Nine sound transducers look out of the lower end of a round river instrument, 128.3 mm in diameter, and this part holds them. Four have cups of 40 mm diameter and 10 mm depth, four of 24 by 8.7 mm; each set is spaced at 90° and looks outward at 25° from the axis. A ninth, 39 by 12.5 mm, looks straight down. Every cup has a 12 mm stem, 7 mm long, then an M9 tail for an 11 mm nut inside. A temperature probe, 11 by 6 mm with an 8 mm stem, sits beside them. Above, a tube of 116 mm bore slides on, its mouth 117.4 mm for 10 mm, held by eight radial M3 screws 7 mm from the seam and sealed by 108 by 2.5 mm O-rings. Three M3 posts for circuit boards stand on a 51 mm radius. It lives in river water; 200 a year.

Acetal takes up little water, turns cleanly and doesn't corrode. The head is turned from bar, and the slanted pockets are then milled on an angle plate.

The face is a 25° cone round a 42.5 mm flat, so the slanted transducers lie nearly flush: the large ones stand up to 2 mm proud at their sides, where the cone curves away. The large pockets sit at 44 mm radius and the small ones at 50.5 mm, between them. That packs nine into the diameter with walls of about 2 mm between their pockets, which is as thin as I would go. As drawn, the head falls short of that in two places: 1.4 mm is left between the probe's stem bore and the centre pocket, and 1.3 mm between the drill points of four seam screw holes and the nut seats of the small cups. Before it is made, the probe must move out from 29.5 to 30.1 mm radius, and the seam screw holes must be tapped 7.3 mm deep instead of 8 and drilled 0.7 mm less deep; both walls are then about 2 mm.

Each pocket has a separate stem bore with a 30° lead-in, so the O-ring seals on a surface that the pressed cup never scrapes. Seats of 16 mm inside give the nuts a square face.

The spigot is 115.9 mm with two grooves of 112 mm root, which stretch the rings 3.7%. The screw holes lie below the grooves, outside the seal. A groove down the side marks the first beam.

The model, in CadQuery:

```python
"""Transducer head."""

import math
import cadquery as cq

CAN_D = 128.3
CAN_BORE = 116
BEAM, CONE_H, HEAD_FLOOR = 25, 20, 32
INDEX_W, INDEX_DEPTH, INDEX_DOT, INDEX_DOT_Z = 1.5, 0.5, 5, 23.5  # the groove that marks the first beam, and its round head
SEAMS = (32, 157)
SEAM_SCREWS = 8
SEAM_SCREW_Z = 7
SEAM_TAP = 8
SPIGOT_D, SPIGOT_H, SPIGOT_BORE = CAN_BORE - 0.1, 27, 92
GROOVE_ROOT = 112
GROOVE_W = 3.4
GROOVES = (13, 19.4)
MOUTH_BORE, MOUTH_H, POST_TAP = 117.4, 10, 7.2  # the mouth is wider than the O-rings, so that its screw holes pass without cutting them
LARGE = dict(cup=40, face=38, bore=36, disc=30, thick=2, jacket=2, window=0.5, mouth=2)  # 1 MHz
SMALL = dict(cup=24, face=22, bore=21, disc=15, thick=0.7, jacket=0.5, window=0.5, mouth=1)  # 3 MHz
CENTRE = dict(cup=39, face=35, bore=34, disc=28, thick=4, jacket=4, window=1, mouth=0.5)  # 0.5 MHz
LARGE_R, SMALL_R, BUTTON_R = 44, 50.5, 29.5
POTTING_FACE = 2.5
CUP_FLOOR = 2
BACKING_T = 1.5
MOUTH_CHAMFER = 0.3
STEM_BORE = 12
STEM_L = 7
STEM_LEAD = 1.5
STEM_LEAD_ANGLE = 30
LEAD_HOLE = 6.5
TAIL_HOLE = 9.2
CUP_NUT_AT = 3
CUP_NUT_ROOM = 16
BUTTON_D = 11
BUTTON_H = 6
BUTTON_MOUTH = 0.5
BUTTON_STEM = 8
POST_R = 51
POST_TURNS = (90, 210, 330)
LEAD_TURNS = (45, 135, 225, 315, 0, 90, 180, 270, 202.5, 22.5)


def tan(degrees):
    return math.tan(math.radians(degrees))


def polar(radius, degrees, *z):
    return (radius * math.cos(math.radians(degrees)), radius * math.sin(math.radians(degrees)), *z)


def turned(*outline):
    """A solid of revolution about z, from its half section (r, z)."""
    return cq.Workplane("XZ").polyline(outline).close().revolve(360, (0, 0, 0), (0, 1, 0))


def tapped(d, pitch, depth):
    """A blind tapped hole from z = 0 downward, drilled two pitches deeper."""
    core = (d - pitch) / 2
    return turned((0, 1), (d / 2, 1), (d / 2, -depth), (core, -depth), (core, -depth - 2 * pitch), (0, -depth - 2 * pitch - core * tan(31)))


def radial(turn, radius, z):
    """A frame on a cylinder about z, its own z outward."""
    return cq.Location((0, 0, 0), (0, 0, 1), turn) * cq.Location((radius, 0, z), (0, 1, 0), 90)


def on_face(radius, turn):
    """A frame on the transducer head's face, its z into the head."""
    z = CONE_H - (CAN_D / 2 - radius) * tan(BEAM)
    return cq.Location((0, 0, 0), (0, 0, 1), turn) * cq.Location((radius, 0, z), (0, 1, 0), -BEAM)


def cup_depth(size):
    return POTTING_FACE + size["window"] + size["thick"] + 2 * BACKING_T + CUP_FLOOR


def nut_z(size):
    return cup_depth(size) + STEM_L + CUP_NUT_AT


def spigot(seam):
    """The half section from a seam up over the O-ring grooves to the top of the spigot's bore."""
    r, foot = SPIGOT_D / 2, (MOUTH_BORE - 0.1) / 2
    grooves = [p for z in GROOVES for p in ((r, z), (GROOVE_ROOT / 2, z), (GROOVE_ROOT / 2, z + GROOVE_W), (r, z + GROOVE_W))]
    return [(x, seam + z) for x, z in ((CAN_D / 2, -0.4), (CAN_D / 2 - 0.4, 0), (foot, 0), (foot, MOUTH_H), (r, MOUTH_H), *grooves, (r, SPIGOT_H - 1), (r - 1, SPIGOT_H), (SPIGOT_BORE / 2, SPIGOT_H))]


def seam_places(seam, radius):
    return [radial(360 * k / SEAM_SCREWS, radius, seam + SEAM_SCREW_Z) for k in range(SEAM_SCREWS)]


def spigot_places(seam):
    """The tapped holes of a spigot with their depths: for the seam's screws, and for the boards' standoffs."""
    return [(place, SEAM_TAP) for place in seam_places(seam, MOUTH_BORE / 2)] + [(cq.Location(polar(POST_R, a, seam + SPIGOT_H)), POST_TAP) for a in POST_TURNS]


def spigot_holes(seam):
    return [tapped(3, 0.5, depth).val().moved(place) for place, depth in spigot_places(seam)]


LARGE_PLACES = [on_face(LARGE_R, a) for a in LEAD_TURNS[:4]]
SMALL_PLACES = [on_face(SMALL_R, a) for a in LEAD_TURNS[4:8]]
CUPS = [(place, size) for places, size in ((LARGE_PLACES, LARGE), (SMALL_PLACES, SMALL), ([cq.Location()], CENTRE)) for place in places]


def seat(size):
    """Diameter, depth, mouth and stem bore of a cup's pocket."""
    return size["cup"], cup_depth(size), size["mouth"], STEM_BORE


BUTTON_SEAT = (BUTTON_D, BUTTON_H, BUTTON_MOUTH, BUTTON_STEM)


def head_pocket(d, depth, mouth, stem):
    """The mouth lies below the cone all round, so that its chamfer meets the cup squarely."""
    wide, floor = d / 2 + MOUTH_CHAMFER, depth + STEM_L + 0.5
    lead_in = [(stem / 2 + STEM_LEAD * tan(STEM_LEAD_ANGLE), depth), (stem / 2, depth + STEM_LEAD)]
    return turned((0, -3), (wide, -3), (wide, mouth), (d / 2, mouth + MOUTH_CHAMFER), (d / 2, depth), *lead_in, (stem / 2, floor), (LEAD_HOLE / 2, floor), (LEAD_HOLE / 2, 35), (0, 35))


head = turned((0, 0), (CAN_D / 2 - CONE_H / tan(BEAM), 0), (CAN_D / 2, CONE_H), *spigot(SEAMS[0]), (SPIGOT_BORE / 2, HEAD_FLOOR), (0, HEAD_FLOOR))

for place, sizes in [(place, seat(size)) for place, size in CUPS] + [(on_face(BUTTON_R, 0), BUTTON_SEAT)]:
    head = head.cut(head_pocket(*sizes).val().moved(place))

# the stems' holes, and the seats of their nuts
nut_seat = turned((0, -CUP_NUT_AT), (TAIL_HOLE / 2, -CUP_NUT_AT), (TAIL_HOLE / 2, 0), (CUP_NUT_ROOM / 2, 0), (CUP_NUT_ROOM / 2, SPIGOT_H), (0, SPIGOT_H))
for place, size in CUPS:
    head = head.cut(nut_seat.val().moved(place * cq.Location((0, 0, nut_z(size)))))

index_dot = cq.Workplane("YZ", origin=(CAN_D / 2 - INDEX_DEPTH, 0, INDEX_DOT_Z)).circle(INDEX_DOT / 2).extrude(2 * INDEX_DEPTH)
index_groove = cq.Workplane("XY", origin=(CAN_D / 2, 0, 0)).box(2 * INDEX_DEPTH, INDEX_W, SEAMS[0], centered=(True, True, False))
head = head.cut(index_dot).cut(index_groove)

for hole in spigot_holes(SEAMS[0]):
    head = head.cut(hole)

result = head
```
